A floor robot's battery has to stay put when it hits a wall. Design what locates it on the lower deck; 10 a year.

Datum: deck's top at the robot's middle, x right, y forward, mm.

- Battery: soft-wrapped pack, 32 wide, 21.5 high, 46 long, 78 g; front end at y = 37.3. A bump gives it 10 g in any level direction.
- Deck: 1.5 thick, with 3.2 holes at (±9, -8.5) and (±8.9, 21).
- A tie, 2.5 x 1, goes over the battery and through the deck at (±18.4, 15). It holds everything down.
- Behind: turning shaft ends reach y = -13.3. Ahead: a nut starts at y = 39.8.
- Beside: screw heads at x = ±19.8, with motor leads passing above the walls.
- Above: the upper deck's underside is at 25, and screw heads at y = 21, 4.7 across, hang from it down to 23.6.

The tie already holds the pack down, so this part only has to stop it sliding. At 10 g the pack pushes with 0.078 x 98 = 7.7 N.

I print an open box in PA12, with its floor along the layers. Walls and floor are 1.2 mm. Taken as a cantilever pushed at its top edge, the front wall sees 7.7 x 8.8 = 68 N mm, or about 9 MPa. Walls 10 mm high are enough for that and leave the leads free above them.

The inside is 0.6 mm larger than the pack each way, with a chamfered rim so the wrapping isn't cut. The outside is 35 x 49 mm, which clears the shafts by 3 mm and the nut by 1 mm. The thin floor keeps the pack's top at 22.7 mm, 0.9 mm under the screw heads. The tie adds 1 mm to that, but crosses 2.4 mm behind the heads.

Four 2.8 mm pegs drop into the deck's holes and take the push in shear, so the tray needs no screws. It lifts out with the pack, but only once the tie is open and the upper deck is off: the pegs are 2.5 mm long, and the screw heads leave 0.9 mm of lift.

The model, in OpenSCAD:

```openscad
// Battery tray. Its walls stop the battery on all four sides, and its pegs stand in the deck; the origin is the lower deck's, on its top.

$fn = 96;
eps = 0.01;

UNO_Y = -45;
UNO_HOLES = [[24.13, 13.97], [-24.13, 15.24], [19.05, 66.04], [-8.89, 66.04]];
BATTERY = [32, 21.5, 46];
BATTERY_Y = 37.3;  // its front end: this far forward it keeps the nose down, and clears the shafts
TRAY_WALL = 1.2;
TRAY_H = 10;
TRAY_PLAY = 0.6;
TRAY_PEGS = [[9, -8.5], [-UNO_HOLES[3][0], UNO_HOLES[3][1] + UNO_Y]];  // in the deck; mirrored
TRAY_PEG = [2.8, 2.5];

wide = BATTERY[0];
long = BATTERY[2];
middle = BATTERY_Y - long / 2;
corner = 0.8;  // radius inside the walls
floor_fillet = TRAY_WALL / 2;
edge = 0.4;  // chamfer of the rim and the pegs

// Hull of the child set at the centres of the four rounded corners.
module round_corners() {
    hull()
        for (x = [-1, 1], y = [-1, 1])
            translate([x * ((wide + TRAY_PLAY) / 2 - corner),
                       middle + y * ((long + TRAY_PLAY) / 2 - corner), 0])
                children();
}

// The battery's room, with a filleted floor and a chamfered rim.
module pocket() {
    round_corners()
        rotate_extrude()
            polygon(concat(
                [[0, TRAY_WALL]],
                [for (a = [-90 : 3.75 : 0])
                    [corner - floor_fillet + floor_fillet * cos(a),
                     TRAY_WALL + floor_fillet + floor_fillet * sin(a)]],
                [[corner, TRAY_H + eps], [0, TRAY_H + eps]]
            ));
    round_corners()
        translate([0, 0, TRAY_H - edge])
            cylinder(h = edge + eps, r1 = corner, r2 = corner + edge + eps);
}

module peg() {
    r = TRAY_PEG[0] / 2;
    translate([0, 0, -TRAY_PEG[1]])
        rotate_extrude()
            polygon([[0, 0], [r - edge, 0], [r, edge],
                     [r, TRAY_PEG[1] + eps], [0, TRAY_PEG[1] + eps]]);
}

union() {
    difference() {
        round_corners()
            cylinder(h = TRAY_H, r = corner + TRAY_WALL);
        pocket();
    }
    for (p = TRAY_PEGS, side = [-1, 1])
        translate([side * p[0], p[1], 0])
            peg();
}
```
